- Holds the swinging arm of a stone saw, with the motors that swing it and drive its chain. Datum: the swing axis, x forward, z up.
- A back plate joins it at x −610 to −578, z −550 to 480. Shelves join it at z −550 and 320, as far forward as x −60.
- On the arm's side: a slewing ring with 16 M16 bolts on radius 242. It sits on a 28 mm bed, radius 212 to 272, which is welded to the plate and holds the ring's two dowels. The ring's outer bolts, on radius 306, must be reached through the plate. They hold the arm's holder, which turns 118 mm off the plate.
- Chain motor on the axis, swing gearmotor at (−321, −294). Both have pilot 200 and twelve M16 × 50 on radius 145 through a 25 mm flange. The gearmotor's teeth need exact distance: two 16 mm dowels.
- A grease union: three 22 mm bushes and one hose on radius 188.
- Angles count from the line that runs from the swing axis to the gearmotor, anticlockwise as seen from the motors: ring bolts from 11.25°, each motor's bolts from 15°, bushes at 60°, 180° and 300°, hose at 120°. The gearmotor's dowels lie on that line, on radius 145 about its own axis.
- The ring's teeth reach radius 360 and should be covered.
- Load: 30 kN along the arm, 10 kN across, 165 kN at the pinion.
- Sludge. 12 a year.

One plate carries ring and both motors, so the mesh depends on two pairs of dowels: the ring's in its bed, and the gearmotor's in the plate. The ring's bolts have 0.75 mm of play each way and cannot place it. Both pairs of holes are reamed in one setting, after welding. I cut it from 31.75 mm S355, which gives the M16 screws 25 mm of thread.

Round the swing axis the outline is a disc of 761 mm, 20 mm beyond the ring's teeth. Behind it the plate widens to the back plate's full height. Its lower edge hangs 15 mm below the lower shelf, for a fillet weld.

The chain motor only needs its pilot and bolts. The gearmotor gets two reamed holes of 15.97 mm as well, because pilot and bolts have play and would not hold the tooth distance.

Two 50 mm holes on radius 306 pass a socket to the outer ring bolts as the arm turns. A 25 mm hole passes the grease hose. The outline is broken by 0.4 mm on both faces.

A flat plate would cover only one face of the ring's teeth, and leave their rim open to sludge across the 118 mm between plate and arm holder. So a 6.35 mm band of S355 stands round them on the arm's side, welded on before the dowel holes are reamed. Its inner radius of 366 mm clears the teeth by 6 mm, and its height of 110 mm leaves 8 mm to the turning arm holder. Outside it the disc keeps 8 mm for the fillet weld. The band is open for 24° at the pinion, which passes its ends by 10 mm; in that gap the teeth stay uncovered.

The model, in build123d:

```python
"""Head plate. The swing axis lies at x 3850, y 3880; y is the brief's z, and z runs from the arm's side to the motors' side."""

import math
from build123d import *

T6 = 6.35
T32 = 31.75
CLEAR = {3: 3.4, 5: 5.5, 6: 6.6, 8: 9, 10: 11, 12: 13.5, 16: 17.5, 20: 22, 24: 25}
DOWEL = (16, 35)
DOWEL_PRESS = DOWEL[0] - 0.03
EDGE_BREAK = 0.4  # all cut edges are dressed by hand before welding and paint; only the outline's are drawn


def ring_of(radius, count, start=0.0):
    return [(radius * math.cos(a), radius * math.sin(a)) for a in (math.radians(start + 360 * k / count) for k in range(count))]


def polar(radius, angle, x=0.0, y=0.0):
    return x + radius * math.cos(math.radians(angle)), y + radius * math.sin(math.radians(angle))


def ring_holes(inner, outer, count):
    """Bolts and dowels of a slewing ring's races, and the holes through which a socket reaches the outer bolts as the joint turns."""
    return dict(inner=ring_of(inner, count, 180 / count), outer=ring_of(outer, count, 180 / count), inner_dowels=ring_of(inner, 2, 90), outer_dowels=ring_of(outer, 2, 90), access=ring_of(outer, 2, 90))


MODULE = 10
PINION_TEETH = 17
SWING_TEETH = 70
SWING_RING = dict(teeth=SWING_TEETH, bore=212, race=274, bolt=16, **ring_holes(242, 306, 16))
PINION_R = MODULE * PINION_TEETH / 2
SWING_MESH = MODULE * SWING_TEETH / 2 + PINION_R
GEARMOTOR_PILOT, GEARMOTOR_BOLTS, GEARMOTOR_DOWELS, SOCKET_HOLE = 200, ring_of(145, 12, 15), ring_of(145, 2), 50
UNION_BUSH = (22, 40)
UNION_BUSH_SEAT = UNION_BUSH[0] - 0.03
GREASE_UNION = dict(foot=ring_of(155, 2, 90), top=ring_of(188, 3, 60), inlet=polar(188, 120), outlet=(155, 0))
HOSE_HOLE = 25
SWING_X = 3850
SWING_Z = 3880
ARM_ANGLE = 20
HEAD_X = 3240
HEAD_LOW = 3330
HEAD_TOP = 4360
SWING_PINION_ANGLE = ARM_ANGLE + 202.5
SWING_GUARD_R, SWING_GUARD_HEIGHT, SWING_GUARD_GAP = 366, 110, 24  # inner radius; the gap, in degrees, lies at the pinion


def outline(*points, mode=Mode.ADD):
    turning = sum(a[0] * b[1] - a[1] * b[0] for a, b in zip(points, points[1:] + points[:1]))
    Polygon(*(points if turning > 0 else points[::-1]), align=None, mode=mode)


def discs(points, d, mode=Mode.ADD):
    with Locations(*points):
        Circle(d / 2, mode=mode)


def holes(points, d):
    discs(points, d, Mode.SUBTRACT)


def moved(points, x, y, angle=0.0):
    c, s = math.cos(math.radians(angle)), math.sin(math.radians(angle))
    return [(x + u * c - v * s, y + u * s + v * c) for u, v in points]


def motor_seat(x, y, angle=0.0):
    holes([(x, y)], GEARMOTOR_PILOT + 2)
    holes(moved(GEARMOTOR_BOLTS, x, y, angle), 16)


def gearmotor_seat(x, y, angle=0.0):
    """Two dowels set the mesh: one places the gearmotor, the other clocks it in a slot of its flange. Pilot and bolts have room."""
    motor_seat(x, y, angle)
    holes(moved(GEARMOTOR_DOWELS, x, y, angle), DOWEL_PRESS)


def break_edges(plate, windows=False):
    """Chamfers a plate's outline on both faces, and its windows if a hand reaches into them."""
    flats = plate.faces().filter_by(Plane.XY).sort_by(Axis.Z)
    wires = [wire for face in (flats[0], flats[-1]) for wire in (face.outer_wire(), *[inner for inner in face.inner_wires() if windows and inner.length > math.pi * max(CLEAR.values())])]
    chamfer([edge for wire in wires for edge in wire.edges()], EDGE_BREAK)


r = MODULE * SWING_TEETH / 2 + 30
with BuildPart() as part:
    with BuildSketch():
        outline((HEAD_X, HEAD_LOW - 15), (SWING_X - 40, HEAD_LOW - 15), polar(r, -40, SWING_X, SWING_Z), polar(r, 75, SWING_X, SWING_Z), (HEAD_X + 150, HEAD_TOP), (HEAD_X, HEAD_TOP))
        discs([(SWING_X, SWING_Z)], 2 * r + 1)
        holes(moved(SWING_RING["inner"], SWING_X, SWING_Z, SWING_PINION_ANGLE), CLEAR[16])
        for points, d in ((SWING_RING["access"], SOCKET_HOLE), (GREASE_UNION["top"], UNION_BUSH_SEAT), ([GREASE_UNION["inlet"]], HOSE_HOLE)):
            holes(moved(points, SWING_X, SWING_Z, SWING_PINION_ANGLE), d)
        motor_seat(SWING_X, SWING_Z, SWING_PINION_ANGLE)
        gearmotor_seat(*polar(SWING_MESH, SWING_PINION_ANGLE, SWING_X, SWING_Z), SWING_PINION_ANGLE)
    extrude(amount=T32)
    break_edges(part)
    with BuildSketch():  # a band on the arm's side keeps sludge off the rim of the ring's teeth
        discs([(SWING_X, SWING_Z)], 2 * (SWING_GUARD_R + T6))
        holes([(SWING_X, SWING_Z)], 2 * SWING_GUARD_R)
        outline((SWING_X, SWING_Z), *[polar(2 * r, SWING_PINION_ANGLE + way * SWING_GUARD_GAP / 2, SWING_X, SWING_Z) for way in (-1, 1)], mode=Mode.SUBTRACT)
    extrude(amount=-SWING_GUARD_HEIGHT)

result = part.part
```
